Two servos at right angles make each hip and ankle of a walking robot. Design the piece that joins them. Datum: the crossing of their output axes; x sideways, y rear, z up.

The pitch servo's axis is x. Its two lug frames have outer faces at x ±17, and their rear edge is at y 20.1. They have M2.5 holes along x at y 17.3, z 4 and -40. The case core ends at y 14.4, both between them and beyond them, out to x ±20.5.

The roll servo's axis is y. Its lug face is at y 30, with M2.5 nuts behind it at x ±17.3, z -18 and x ±11, z -45.3. Its cap, 28.8 mm wide from z 13 to -42.5, stands 3.5 mm forward of that face.

The piece passes 5.5 N m about y, reversing at every step. Leg plates turn at x ±24, and 2.5 mm screw heads must clear them. Sixteen a year.

Only 9.9 mm lies between the two cases, and the roll servo's cap uses 3.5 mm of that. A folded sheet could not fill the gap and grip both lug patterns, so this is a block milled from 6061 in three set-ups, ears up first.

It is a frame 41 mm wide and 58 mm high. Four ears, 10 mm high and 3.4 mm thick, straddle the pitch servo's lugs with 0.1 mm a side and a lead-in. With the ears 44 mm apart in height, 5.5 N m becomes 5500/44 = 125 N on each pair. If one ear takes it, 3 mm from its root, that is 375/19.3 = 19 MPa.

The rear face is relieved by 3.8 mm for the cap. Screws into the roll servo go in from the front, with heads sunk 2.7 mm so that the pitch servo can seat over them. At 41 mm wide, the side screw heads end at x ±23, 1 mm inside the leg plates. A 27 x 45 mm window saves weight.

CAD program (build123d, mm):

```python
"""Rear insert."""

from collections import namedtuple
from functools import cache
from build123d import *

Servo = namedtuple("Servo", "width length nose cap lug core row stations tail_row tail_station horn circle screw boss")
MEDIUM = Servo(width=40.2, length=61.1, nose=13, cap=20.5, lug=17, core=14.4, row=17.3, stations=(4, -18, -40), tail_row=11, tail_station=-45.3, horn=28, circle=22, screw=2.5, boss=10)
LUG_EDGE = 2.8
CLEAR_25 = 2.7
CBORE_D = 4.8
CBORE_DEPTH = 2.7
PLAY = 0.1
GAP = 0.3
LEAD_IN = 0.4
ROLL_Y = 47
INSERT_IN = MEDIUM.width / 2 + 0.2
INSERT_W = 41
INSERT_TOP = 9
INSERT_TAIL = -49
EAR = 10
EAR_TIP = MEDIUM.core + GAP
RELIEF_DEPTH = 3.8
INSERT_WINDOW = (0, -18.5, 27, 45)
CUT = Mode.SUBTRACT
DOWN = (Align.CENTER, Align.CENTER, Align.MAX)


def lugs(s, *stations, tail=False):
    """The screws of a servo case, at the stations named."""
    return [(k * s.row, s.stations[i]) for i in stations for k in (-1, 1)] + [(k * s.tail_row, s.tail_station) for k in (-1, 1) if tail]


def mirrored(half):
    return half + [(-x, y) for x, y in reversed(half)]


def front(y):
    """A plane that shows x and z, at y; it faces forward."""
    return Plane.XZ.offset(-y)


def windows(spots, r=3.5):
    for x, y, w, h in spots:
        with Locations((x, y)):
            RectangleRounded(w, h, r, mode=CUT)


def rounded(points, r):
    with BuildSketch() as shape:
        area = sum(a[0] * b[1] - a[1] * b[0] for a, b in zip(points, points[1:] + points[:1]))
        Polygon(*(points if area > 0 else points[::-1]), align=None)
        if r:
            fillet(shape.vertices(), r)
    return shape.sketch


def drill(plane, points, d, depth, mode=CUT):
    """Round holes (or bosses) that go from the plane into what lies behind it."""
    with Locations(*[plane.location * Pos(x, y) for x, y in points]):
        Cylinder(d / 2, depth, align=DOWN, mode=mode)


def block(xs, ys, zs, mode=Mode.ADD):
    with Locations((min(xs), min(ys), min(zs))):
        Box(abs(xs[1] - xs[0]), abs(ys[1] - ys[0]), abs(zs[1] - zs[0]), align=Align.MIN, mode=mode)


def servo_seat(side):
    """The upright fork, in front of a leg servo (-1) or behind it (1), that takes its two lug frames; it has a lead-in."""
    half = MEDIUM.lug + PLAY
    with BuildSketch() as seat:
        add(rounded(mirrored([(half + LEAD_IN, side * EAR_TIP), (half, side * (EAR_TIP + LEAD_IN)), (half, side * INSERT_IN)]), 0))
    extrude(seat.sketch, MEDIUM.length, both=True, mode=CUT)


ROLL_LUGS = lugs(MEDIUM, 1, tail=True)
EARS = (MEDIUM.stations[0], MEDIUM.stations[2])


def relief():
    """Clears the raised cap of the roll servo."""
    with BuildSketch(front(ROLL_Y - MEDIUM.lug)) as face:
        with Locations((0, MEDIUM.tail_station + LUG_EDGE - GAP)):
            RectangleRounded(2 * EAR_TIP, 60, 3.5, align=(Align.CENTER, Align.MIN))
    return face.sketch


@cache
def make_rear_insert():
    """Joins the roll servo's back to the rear lugs of the pitch servo, at right angles."""
    half, back = INSERT_W / 2, ROLL_Y - MEDIUM.lug
    with BuildPart() as part:
        with BuildSketch(front(back)):
            with Locations((0, (INSERT_TOP + INSERT_TAIL) / 2)):
                RectangleRounded(INSERT_W, INSERT_TOP - INSERT_TAIL, 1)
            windows([INSERT_WINDOW])
        extrude(amount=back - EAR_TIP)
        servo_seat(1)
        block((-half, half), (0, INSERT_IN), (EARS[1] + EAR / 2, EARS[0] - EAR / 2), CUT)
        block((-half, half), (0, INSERT_IN), (INSERT_TAIL, EARS[1] - EAR / 2), CUT)
        extrude(relief(), RELIEF_DEPTH, mode=CUT)
        drill(front(INSERT_IN), ROLL_LUGS, CLEAR_25, back - INSERT_IN)
        drill(front(INSERT_IN), ROLL_LUGS, CBORE_D, CBORE_DEPTH)
        drill(Plane.YZ.offset(half), [(MEDIUM.row, z) for z in EARS], CLEAR_25, INSERT_W)
    return part.part


result = make_rear_insert()
```
